The eye end of a brass telescope: it holds the eyepiece lenses and is what the user's eye comes up to. The datum is the end face of the tube it screws into; "ahead" is toward the front lens.

- Tube: 19.9 mm outside, 18 mm bore, M18.5 x 0.5 inside thread with 6.3 mm of depth.
- Eye lens: 12 mm across, 2.71 mm thick, 1.5 mm at its edge. Its flat side faces the eye, 7 mm behind the datum.
- Ahead of it come a 12.5 mm spacer ring and a 12.5 mm field lens.
- A sleeve with an M14 x 0.5 thread, 5 mm long, closes the stack. Its rear face sits 3.2 mm ahead of the datum.
- The eye sits about 22 mm behind the eye lens; leave at least 10 mm between it and the rim.
- The unit must come off with its lenses still held.
- Smooth to the face, polished look; 600 a year.

Making the cap itself the lens cell answers the service point: unscrew it, and the closed stack comes along. It is turned from C360 brass, with the lens bores cut in one chucking so that they share an axis.

The eye lens rests on a 1 mm lip with a 10.5 mm hole. Its bore is 12.1 mm and 1.4 mm deep, just under the lens's edge, and then opens to 12.6 mm for the ring and field lens. Chamfers lead the glass in. The M14 thread is in a 16 mm nose that reaches 7.5 mm ahead, inside the tube, and leaves 1 mm of wall.

Outside, a 22 mm neck flares to 31 mm, which gives the fingers a grip and shades the eye. The rim is 15 mm behind the datum, 8 mm behind the lens. That protects the glass and leaves about 14 mm to the eye. The rim is 2.5 mm wide and rounded over its full width.

The part in CadQuery (millimetres):

```python
"""Eye cap."""

import math
import cadquery as cq


class Thread:
    def __init__(self, d, pitch, length):
        self.d, self.pitch, self.length = d, pitch, length


class Lens:
    def __init__(self, d, thick, crown_r, back_r):
        self.d, self.thick, self.crown_r, self.back_r = d, thick, crown_r, back_r


FINE = 0.5  # pitch of the threads on tubes
RELIEF = {FINE: 1.3, 0.4: 0.9}  # width of a thread's relief groove, by pitch
PLAY = 0.1  # sliding fits, added to the lens bores
DRAW_X = -150
DRAW_THREAD = Thread(18.5, FINE, 5)
EYE_D, EYE_L, EYE_NECK, EYE_NECK_L, EYE_FLARE_L, EYE_FLARE_R, EYE_EDGE = 31, 15, 22, 2, 10.5, 11, 2
EYE_HOLE, EYE_DISH, EYE_FLOOR, EYE_LIP = 10.5, 26, 24, 1
EYE_LENS, EYE_LENS_X, EYE_SEAT_L = Lens(12, 2.71, 15.51, None), -157, 1.4  # f 30, its flat toward the eye
FIELD_LENS = Lens(12.5, 5.7, 11.38, 89.92)
EYEPIECE_GAP = 2
STOP_THREAD = Thread(14, FINE, 5)
STOP_BORE = 11.5
EYE_NOSE_D, EYE_NOSE_X, RUN_OUT = 16, -142.5, 0.6


def sag(radius, d):
    """Height of a spherical face over its circle of diameter d."""
    return radius - math.sqrt(radius**2 - d**2 / 4)


def rod(d, z0, z1):
    return cq.Workplane("XY", origin=(0, 0, z0)).circle(d / 2).extrude(z1 - z0)


def rims(piece, d, z):
    """The round edges of diameter d, at the given height."""
    return piece.edges("%CIRCLE").filter(
        lambda e: abs(2 * e.radius() - d) < 1e-4 and abs(e.Center().z - z) < 1e-4
    )


def stud(thread, z):
    """A thread that stands out from the shoulder at z, with its relief and lead-in."""
    tip = z + thread.length
    return (
        rod(thread.d - 1.3 * thread.pitch, z, tip)
        .union(rod(thread.d, z + RELIEF[thread.pitch], tip))
        .faces(">Z")
        .edges()
        .chamfer(0.65 * thread.pitch)
    )


FIELD_LENS_X = EYE_LENS_X + EYE_LENS.thick + EYEPIECE_GAP + FIELD_LENS.thick
STOP_X = FIELD_LENS_X - sag(FIELD_LENS.back_r, STOP_BORE)
NOSE_TAP = EYE_NOSE_X - STOP_X + RUN_OUT

seat, nose = EYE_LENS_X - DRAW_X, EYE_NOSE_X - DRAW_X
cap = (
    cq.Workplane("XZ")
    .moveTo(EYE_NECK / 2, -EYE_NECK_L)
    .lineTo(EYE_NECK / 2, 0)
    .lineTo(0, 0)
    .lineTo(0, seat - EYE_LIP)
    .lineTo(EYE_FLOOR / 2, seat - EYE_LIP)
    .lineTo(EYE_DISH / 2, -EYE_L)
    .lineTo(EYE_D / 2, -EYE_L)
    .lineTo(EYE_D / 2, -EYE_FLARE_L)
    .radiusArc((EYE_NECK / 2, -EYE_NECK_L), -EYE_FLARE_R)
    .close()
    .revolve(360, (0, 0, 0), (0, 1, 0))
)
cap = rims(cap, EYE_D, -EYE_L).fillet(EYE_EDGE)
cap = rims(cap, EYE_DISH, -EYE_L).fillet(0.5)
cap = rims(cap, EYE_NECK, 0).fillet(0.6)
cap = (
    cap.union(stud(DRAW_THREAD, 0))
    .union(rod(EYE_NOSE_D, 0, nose))
    .cut(rod(EYE_HOLE, -EYE_L, nose))
    .cut(rod(EYE_LENS.d + PLAY, seat, nose))
    .cut(rod(FIELD_LENS.d + PLAY, seat + EYE_SEAT_L, nose))
    .cut(rod(STOP_THREAD.d, nose - NOSE_TAP - RUN_OUT, nose))
)
cap = rims(cap, EYE_LENS.d + PLAY, seat + EYE_SEAT_L).chamfer(0.1)
cap = rims(cap, FIELD_LENS.d + PLAY, nose - NOSE_TAP - RUN_OUT).chamfer(0.45)

result = cap
```
